Each roller of a tote conveyor is driven through its end by one chain, and all but the last pass the drive on to the next roller by another. From the inner face of the conveyor's side rail, the two 08B chains (12.7 mm pitch, 32 links, rollers 107.95 mm apart) run at 12 and 32 mm, a sealed bearing of 15 × 35 × 11 mm on a fixed axle lies from 6 to 17 mm, and the steel roller tube, 60 mm outside with a 1.5 mm wall, begins at 46 mm. The end piece turns with the tube, passes 15 N m, 25 at peak, and carries up to 1.3 kN when a leaving tote tips over one roller; it is dry indoors, and 3,200 are needed a year.

Rollers 107.95 mm apart on 32 links leave 32 − 2 × 107.95/12.7 = 15 teeth. The pitch radius is then 30.5 mm, and the chain pulls with 15/0.0305 = 490 N, or 820 at peak.

Both rows of teeth, the bearing seat and the tube's spigot are one piece of C45, turned from hollow bar, so they run true to each other; the teeth are then milled. The outer row lies right over the bearing, which takes that chain's pull without a lever. The neck between the rows is 46 mm across, clear of the chains' side plates.

The bearing's outer ring turns with the roller, so its seat is 0.02 mm under size for a press fit. A 12 mm spigot centres the tube, and a collar of the tube's diameter takes the weld. C45 hardens beside a weld, so the piece is preheated, and the teeth and the bearing seat are masked when the roller is coated.

The model, in FreeCAD:

```python
"""Roller sprocket. z = 0 is its outer end, 5 mm in from the rail's inner face, and z points toward the tube."""

from math import cos, pi, radians, sin
import FreeCAD as App
import Part
from FreeCAD import Vector

ROLLER_D = 60
ROLLER_WALL = 1.5
CHAIN_PITCH = 12.7
TOOTH_W = 7.2
SPROCKET_TEETH = 15
SPROCKET_R, SPROCKET_TIP = CHAIN_PITCH / 2 / sin(pi / SPROCKET_TEETH), 32.5
SEAT_R, FLANK_R, SEAT_ANGLE, FLANK_ANGLE = 4.3, 17.4, 62, 17
ROWS = (27, 7)  # the chains' middles, from the sprocket's outer end
SPROCKET_COLLAR = 41


def polar(r, angle):
    return r * cos(radians(angle)), r * sin(radians(angle))


def chamfered(profile):
    """Points (radius, z) of a turned profile; a point's third number is its chamfer."""
    points = []
    for k, p in enumerate(profile):
        here = Vector(p[0], 0, p[1])
        if len(p) == 2:
            points.append(here)
            continue
        for other in (profile[k - 1], profile[(k + 1) % len(profile)]):
            toward = Vector(other[0], 0, other[1]) - here
            toward.normalize()
            points.append(here + toward * p[2])
    return points


def turned(profile):
    points = chamfered(profile)
    face = Part.Face(Part.makePolygon(points + points[:1]))
    return face.revolve(Vector(0, 0, 0), Vector(0, 0, 1), 360)


def tooth_gap():
    """One side of a sprocket's gap on +x: the bottom, the seat's end, the flank's middle and its end."""
    def flank(turn):
        (cx, cy), (fx, fy) = polar(SEAT_R + FLANK_R, 180 - SEAT_ANGLE), polar(FLANK_R, turn - SEAT_ANGLE)
        return Vector(SPROCKET_R + cx + fx, cy + fy, 0)
    return Vector(SPROCKET_R - SEAT_R, 0, 0), flank(0), flank(FLANK_ANGLE / 2), flank(FLANK_ANGLE)


def tooth_gaps(depth):
    bottom, seat, middle, end = tooth_gap()
    flip = lambda p: Vector(p.x, -p.y, 0)
    tip = Vector(end.x + 3, 0, 0)
    wire = Part.Wire([
        Part.Arc(flip(end), flip(middle), flip(seat)).toShape(),
        Part.Arc(flip(seat), bottom, seat).toShape(),
        Part.Arc(seat, middle, end).toShape(),
        Part.LineSegment(end, tip).toShape(),
        Part.LineSegment(tip, flip(end)).toShape(),
    ])
    gap = Part.Face(wire).extrude(Vector(0, 0, depth))
    return [gap.rotated(Vector(0, 0, 0), Vector(0, 0, 1), k * 360 / SPROCKET_TEETH) for k in range(SPROCKET_TEETH)]


TIGHT = 0.01  # off the radius of a seat whose outer ring turns: N7
SPIGOT_R = ROLLER_D / 2 - ROLLER_WALL - 0.15
BEARING_D, BEARING_W = 35, 11  # bearing 6202
BEARING_SEAT = [(15.5, BEARING_W + 1), (BEARING_D / 2 - TIGHT, BEARING_W + 1), (BEARING_D / 2 - TIGHT, 0, 0.5)]


def tooth_ring(middle):
    """The turned ring that a row of teeth is milled from."""
    a, b = middle - TOOTH_W / 2, middle + TOOTH_W / 2
    return [(SPROCKET_TIP - 4, a), (SPROCKET_TIP, a + 1), (SPROCKET_TIP, b - 1), (SPROCKET_TIP - 4, b)]


NECK_R = 23
ROLLER_SPROCKET = [(NECK_R, 0, 0.5), *[q for row in ROWS[::-1] for q in [(NECK_R, row - TOOTH_W / 2), *tooth_ring(row), (NECK_R, row + TOOTH_W / 2)]], (NECK_R, SPROCKET_COLLAR - 4),
                   (ROLLER_D / 2, SPROCKET_COLLAR - 4), (ROLLER_D / 2, SPROCKET_COLLAR), (SPIGOT_R, SPROCKET_COLLAR), (SPIGOT_R, 53, 1), (15.5, 53), *BEARING_SEAT]


def make_roller_sprocket():
    return turned(ROLLER_SPROCKET).cut(tooth_gaps(ROWS[0] + TOOTH_W / 2 + 1))


result = make_roller_sprocket()
Part.show(result)
```
